- Front half of a toy robot's head, with its face. It also stops a two-stage toy barrel that slides in the head.
- Datum: the head's pivot axis at mid-width; x across, y up, z forward, in mm.
- The rear half meets it at z 2.2, about 20.7 wide, from y −7.5 to 12.4. It has four pins, 1.6 in diameter and 2.5 long, at (±6.6, 8.8) and (±7, −4.6).
- Barrels: the outer is 9.2 x 10.8, the inner 5.7 x 7.3, both centred at y 1.2. Two side lugs, 5 high, make the outer 10.8 wide over the last 2.6 of its inner end. Pushed home, both end at z 8.4.
- The head turns right over between two arms at x ±11.8, and past a wall 16.2 from the pivot.
- Closed by a child's hand, without glue or screws.
- 200,000 a year; the mould has no slides.

All the face's detail can look forward, so the helmet is an ABS shell parted at the seam. The cavity forms the visor, mouth and crest recesses, and the core forms the hollow. The core follows the outside about 1.5 mm behind it: to z 13 in the brow, z 10.9 behind the visor's middle, z 10.1 in the middle of the mask and x ±10.1 in the ears. Behind the mouth recesses it stays at z 8.7. A plainer core that ended at z 10.1 would leave the brow solid for 4.4 mm, the visor's middle for about 4 mm, and the ears and the mask over nose and mouth for about 3 mm. Such a brow needs some eight times as long to cool as the wall, and the face would show sink marks. The crown's corners beside the crest recess, which the upper bosses fill, and the chin round the mouth recesses stay 2 to 2.7 mm thick. They need up to some three times as long to cool as the wall, and may still sink a little.

Inside, four bosses take the rear half's pins. Their sockets are 0.1 mm loose, with three crush ribs each, so the halves hold by hand pressure and don't depend on an exact bore. Behind their sockets the two upper bosses would be solid, over 3 mm thick, and would mark the crown, so a narrower hole runs on from z 5.2 to z 8. Its 1.3 mm passes between the crush ribs, so that the core's pin can be drawn out, and it leaves about 1.1 mm to the outside.

One upright rib, 1 mm wide and 14 mm high, ends at z 8.4. It crosses the ends of both barrels and stops them together. At 1.6 mm it would be wider than the face is thick, and would mark it.

The ear cones end at x ±11.6, which leaves 0.2 mm to each arm. The farthest point of the brow is about 15.6 mm from the pivot, so the face passes the wall with 0.6 mm to spare.

The model, in FreeCAD:

```python
"""Helmet."""

import math

import FreeCAD as App
import Part
from FreeCAD import Vector

DRAFT, LEAST_DRAFT = 1.0, 0.6
CRUSH, SLIP, CRUSH_RIB, CRUSH_RIBS = 0.2, 0.1, 0.5, 3  # a socket is SLIP over its peg and its ribs CRUSH under it; their size and number
ROOT = 0.5  # a feature or a cut starts this far inside its neighbour
FAR = 30  # a cut that runs out of the piece ends here
SMALL_DOWEL_D = 1.6
SOCKET_L = 3.0
HEAD_SEAM = 2.2
HEAD_WALL = 1.5
HELMET = [
    (2.2, [(10.3, 0, 0.5), (10.35, 5, 3), (8.65, 11.75, 1), (0, 12.35, 30)]),
    (8.2, [(9.2, 0.6, 0.5), (9.2, 5, 3), (7.9, 10.8, 1), (0, 11.3, 30)]),
    (13.8, [(7.6, 2.6, 0.5), (7.6, 4.6, 1), (7.1, 6.4, 0.6), (0, 6.7, 30)]),
    (14.5, [(7.2, 3.7, 0.3), (7.2, 4.6, 0.5), (6.9, 5.6, 0.3), (0, 5.8, 30)]),
]
HELMET_HOLLOW = [  # less the wall; it passes under the crest recess and runs on into the brow
    HELMET[0],
    (7, HELMET[1][1]),
    (10.6, [(8.2, 1.2, 0.5), (8.2, 4.8, 2), (7.4, 7.6, 1), (0, 7.9, 30)]),
    (11.5, [(8, 1.7, 0.5), (8, 4.7, 1), (7.4, 6.8, 1), (0, 7.1, 30)]),
    (13.5, [(7.7, 2.6, 0.5), (7.7, 4.7, 1), (7.3, 6.6, 0.6), (0, 6.9, 30)]),
]
JAW = [(2.2, [(9.55, -7.45, 1.2), (10.35, -3, 3), (10.35, 4.8)]), (6, [(8.4, -7.2, 1.2), (9.3, -3, 3), (9.4, 4.8)]), (10.2, [(6, -6.9, 1.2), (6.6, -3, 3), (7.2, 4.8)])]
MASK = [(-4.6, 9.6), (4.6, 9.6), (4.2, 10.9, 0.5), (0, 11.9, 3), (-4.2, 10.9, 0.5)]  # x, z
VISOR = [(-7, 9.4), (7, 9.4), (6.6, 10.8, 0.5), (0, 12.7, 1), (-6.6, 10.8, 0.5)]
CHIN = [(-6.2, 9), (6.2, 9), (5.4, 11.3, 1), (0, 12.6, 8), (-5.4, 11.3, 1)]
VISOR_FRONT = [(0, 0.6, 0.8), (1.3, -1.4, 0.3), (7.2, 0.3), (7.2, 3)]  # a V, notched over the nose
MASK_Y, CHIN_Y = (-6, 1), (-7, -5.7)
VISOR_HOLLOW = [(8.2, 5.1, 1, 4), (9.6, 5, 1.1, 4), (10.9, 1, 1.2, 4)]  # z, half width, from y, to y
MASK_HOLLOW = [(8.2, 2.8, -5.2, 1.8), (10.1, 1.3, -5.1, 1.7)]  # it keeps clear of the mouth recesses
MOUTH_RECESS, MOUTH_RECESS_Z = [(3, -4.2), (4.8, -5), (4.8, -1.8), (3, -2.6)], 10.3
CREST_RECESS, CREST_RECESS_W = [(6.9, 15), (7.1, 11.6), (9.9, 8.6), (12.6, 8), (12.6, 15)], 7.6  # y, z
EAR = [(7.2, 9.4), (6.6, 10.9, 2), (3, 11.6)]  # radius, x
EAR_HOLLOW = [(5.5, 9.6, 0.5), (2.9, 10.1)]
STOP_RIB = (1, 14)
UPPER_BORE_D, UPPER_BORE_END = 1.3, 8.0  # behind the upper sockets; it passes between their crush ribs
HEAD_DOWELS, HEAD_DOWEL_BOSS_D = [(-6.6, 8.8), (6.6, 8.8), (-7, -4.6), (7, -4.6)], 3.8
BARREL_HOME = 8.4

XY = App.Placement()
XZ = App.Placement(Vector(0, 0, 0), App.Rotation(Vector(1, 0, 0), 90))  # normal -y
YZ = App.Placement(Vector(0, 0, 0), App.Rotation(Vector(1, 1, 1), 120))  # normal +x


def polar(length, angle, start=(0, 0)):
    return start[0] + length * math.cos(math.radians(angle)), start[1] + length * math.sin(math.radians(angle))


def bearing(a, b):
    return math.degrees(math.atan2(b[1] - a[1], b[0] - a[0]))


def turned(points, angle, about=(0, 0)):
    """The outline turned about the origin, then moved to about."""
    return [(*polar(math.hypot(*p[:2]), bearing((0, 0), p) + angle, about), *p[2:]) for p in points]


def oblong(x0, x1, y0, y1):
    return [(x0, y0), (x1, y0), (x1, y1), (x0, y1)]


def centred(size):
    return oblong(-size[0] / 2, size[0] / 2, -size[1] / 2, size[1] / 2)


def both_sides(half):
    """A half outline at +x and its mirror image."""
    return half + [(-p[0], *p[1:]) for p in reversed(half) if p[0]]


def section(points, z=0, inset=0):
    """The outline as a wire at height z, moved inward by inset, with its corners rounded."""
    spots = [Vector(p[0], p[1], z) for p in points]
    ways = [(b - a).normalize() for a, b in zip(spots, spots[1:] + spots[:1])]
    hand = math.copysign(1, sum(a.cross(b).z for a, b in zip(spots, spots[1:] + spots[:1])))
    arcs = []
    for k, point in enumerate(points):
        come, go = ways[k - 1], ways[k]
        corner = spots[k] + Vector(0, 0, hand).cross(come + go) * (inset / (1 + come.dot(go)))
        turn = math.atan2(come.cross(go).z, come.dot(go))
        if point[2:] and point[2] and abs(turn) > 1e-3:
            radius = max(point[2] - inset * math.copysign(1, hand * turn), 0.15)
            run = radius * math.tan(abs(turn) / 2)
            middle = corner + (go - come).normalize() * (radius / math.cos(turn / 2) - radius)
            arcs.append((corner - come * run, middle, corner + go * run))
        else:
            arcs.append((corner, corner, corner))
    edges = []
    for (start, middle, end), (onward, _, _) in zip(arcs, arcs[1:] + arcs[:1]):
        if (end - start).Length > 1e-6:
            edges.append(Part.Arc(start, middle, end).toShape())
        if (onward - end).Length > 1e-6:
            edges.append(Part.LineSegment(end, onward).toShape())
    return Part.Wire(edges)


def taper(height, draft=DRAFT):
    return abs(height) * math.tan(math.radians(draft))


def tiered(tiers):
    """A ruled loft through the tiers (outline, z, inset)."""
    return Part.makeLoft([section(*tier) for tier in tiers], True, True)


def pad(points, z0, z1):
    """A drafted extrusion that narrows from z0 to z1."""
    return tiered([(points, z0, 0), (points, z1, taper(z1 - z0))])


def plate(points, z0, z1, plane=XY):
    """A straight extrusion, for low walls and side profiles."""
    solid = Part.Face(section(points, z0)).extrude(Vector(0, 0, z1 - z0))
    return solid.transformed(plane.toMatrix())


def across(points, x0, x1):
    """A side outline (y, z), extruded along x."""
    return plate(points, x0, x1, YZ)


def lathed(profile):
    """A profile (radius, z), closed to the axis and revolved about z."""
    shut = [(0, profile[0][1])] * bool(profile[0][0]) + profile + [(0, profile[-1][1])] * bool(profile[-1][0])
    face = Part.Face(section(shut)).transformed(XZ.toMatrix())
    return face.revolve(Vector(0, 0, 0), Vector(0, 0, 1), 360)


def boss(at, d, z0, z1):
    """A drafted peg or boss."""
    tip = d / 2 - taper(z1 - z0, LEAST_DRAFT)
    return Part.makeCone(d / 2, tip, abs(z1 - z0), Vector(*at, z0), Vector(0, 0, math.copysign(1, z1 - z0)))


def bore(at, d, z0, z1, lead=0):
    """A hole from its countersunk mouth at z0 to z1."""
    mouth = [(d / 2 + lead, z0), (d / 2, z0 + math.copysign(lead, z1 - z0))] if lead else [(d / 2, z0)]
    return lathed([*mouth, (d / 2 - taper(z1 - z0, LEAST_DRAFT), z1)]).translated(Vector(*at, 0))


def socket(body, at, d, z0, z1, lead):
    """The body with a hole from its mouth at z0 to z1, lined with crush ribs that grip a peg of diameter d.

    Only the ribs' points touch the peg. They yield at about 25 N each, which puts some 15 MPa into the boss."""
    body = body.cut(bore(at, d + SLIP, z0, z1, lead))
    inward, middle = math.copysign(lead, z1 - z0), (d - CRUSH + CRUSH_RIB * math.sqrt(2)) / 2
    for k in range(CRUSH_RIBS):
        angle = 90 + k * 360 / CRUSH_RIBS
        rib = turned(centred((CRUSH_RIB, CRUSH_RIB)), angle + 45, polar(middle, angle, at))
        body = body.fuse(tiered([(rib, z0 + 1.2 * inward, CRUSH_RIB / 3), (rib, z0 + 2.5 * inward, 0), (rib, z1, 0)]))
    return body.removeSplitter()


def ears(outline=EAR):
    cones = lathed([(r, -x, *rest) for r, x, *rest in reversed(outline)] + outline)
    return cones.transformed(YZ.toMatrix())


def helmet_body(wall=0):
    low = HEAD_SEAM - ROOT * bool(wall)
    crown = HELMET_HOLLOW if wall else HELMET
    body = tiered([(both_sides(half), low if z == HEAD_SEAM else z - wall / 3, wall) for z, half in crown])
    jaw = tiered([(both_sides(half), low if z == HEAD_SEAM else z - wall * (z == JAW[-1][0]), wall) for z, half in JAW])
    return body.fuse(jaw).removeSplitter()


hollow = helmet_body(HEAD_WALL).fuse(ears(EAR_HOLLOW)).removeSplitter()
for core in (VISOR_HOLLOW, MASK_HOLLOW):
    hollow = hollow.fuse(tiered([(oblong(-half, half, y0, y1), z, 0) for z, half, y0, y1 in core])).removeSplitter()
for at in HEAD_DOWELS:
    hollow = hollow.cut(boss(at, HEAD_DOWEL_BOSS_D, HELMET[2][0], HEAD_SEAM))
hollow = hollow.cut(pad(centred(STOP_RIB), HELMET[2][0], BARREL_HOME))  # both barrels stop on this rib

visor = plate(VISOR, -FAR, FAR, XZ).common(plate(both_sides(VISOR_FRONT), 0, FAR))

helmet = ears().cut(Part.makeBox(2 * FAR, 2 * FAR, FAR, Vector(-FAR, -FAR, HEAD_SEAM - FAR)))
helmet = helmet.fuse(helmet_body()).removeSplitter()
for plan, (y0, y1) in ((MASK, MASK_Y), (CHIN, CHIN_Y)):
    helmet = helmet.fuse(plate(plan, -y1, -y0, XZ)).removeSplitter()
for way in (1, -1):
    helmet = helmet.cut(plate([(way * x, y) for x, y in MOUTH_RECESS], MOUTH_RECESS_Z, FAR))
helmet = helmet.fuse(visor).removeSplitter()
helmet = helmet.cut(across(CREST_RECESS, -CREST_RECESS_W / 2, CREST_RECESS_W / 2))
helmet = helmet.cut(hollow)
for at in HEAD_DOWELS:
    helmet = socket(helmet, at, SMALL_DOWEL_D, HEAD_SEAM, HEAD_SEAM + SOCKET_L, 0.2)
for at in HEAD_DOWELS[:2]:  # the upper bosses would else be thick enough to mark the crown
    helmet = helmet.cut(bore(at, UPPER_BORE_D, HEAD_SEAM + SOCKET_L - ROOT, UPPER_BORE_END))

result = helmet.removeSplitter()
Part.show(result)
```
